Both fingers of a robot hand turn together on one knuckle axle, which must also keep them in step. The fingers are 6 mm thick aluminium with 10 mm hubs, centred 15 mm either side of the hand's middle. The axle runs in the two aluminium palm walls, which reach from 23 to 26 mm either side and are put on last. The grip's screw and the load on the fingers press on the knuckle with about 250 N in all, and the joint swings 45° each way, slowly, in dry halls. The fingers must not creep sideways or turn on the axle. Each robot has two hands, which makes twenty axles a year.

Fixing two fingers without keys or screws suggests a press fit, and a press fit wants a shoulder to stop against. So the middle of the axle is a 5 mm collar, 24 mm long, whose ends set the fingers' distance. Beside it lie ground seats of 4.02 mm for 4.00 mm holes. A grinding wheel can't cut a sharp corner between seat and collar: it leaves a radius of 0.1 or 0.2 mm, and the edge of the finger's hole would stop on that, about as far short of the collar. So each seat has an undercut beside the collar, 0.5 mm wide and 3.8 mm in diameter, and grips the finger over the other 5.5 mm.

Outside each seat the diameter drops to 3.8 mm, so a finger slips on freely and is pressed only over its last 6 mm. The ends are 3 mm journals that run in the palm walls. Their shoulders stand 0.1 mm inside the walls, which keeps the axle in place with a little play.

Each end carries 125 N. At the finger's middle, 9.5 mm from the wall's centre, that bends the 4 mm section with 125 x 9.5 / 6.3 = 190 MPa. From there inward the moment stays the same, so the 3.8 mm undercut bears 125 x 9.5 / 5.4 = 220 MPa. Both are easy for 42CrMo4 but leave mild steel little margin. The piece is turned from both ends.

The part in CadQuery (millimetres):

```python
"""Hand axle."""

import cadquery as cq

AXLE_TIGHT = 0.02
PALM_Y = 26
PALM_T = 3
FINGER_Y = 15
FINGER_T = 6
PLAY = 0.1
AXLE = dict(collar=5, seat=4, relief=3.8, journal=3, undercut=0.5)  # undercut: its width beside the collar, where the grinding wheel runs out

PALM_IN = PALM_Y - PALM_T


def axle_end(seat):
    """Radius and height from an axle's end to its collar: the journal, before a seat a relief over which the finger slips, and behind it an undercut."""
    journal, relief, tight, body = AXLE["journal"] / 2 - 0.005, AXLE["relief"] / 2, (AXLE["seat"] + AXLE_TIGHT) / 2, PALM_IN - PLAY
    end = [(journal - 0.3, PALM_Y), (journal, PALM_Y - 0.3), (journal, body), (relief, body)]
    inner = seat[0] + AXLE["undercut"]
    return [*end, (relief, seat[1] + 0.5), (tight, seat[1]), (tight, inner), (relief, inner), (relief, seat[0]), (AXLE["collar"] / 2, seat[0])]


FINGER_SEAT = (FINGER_Y - FINGER_T / 2, FINGER_Y + FINGER_T / 2)
upper = FINGER_SEAT
lower = FINGER_SEAT

result = (
    cq.Workplane("XZ")
    .polyline([(0, PALM_Y), *axle_end(upper), *[(r, -z) for r, z in axle_end(lower)[::-1]], (0, -PALM_Y)])
    .close()
    .revolve(360, (0, 0, 0), (0, 1, 0))
)
```
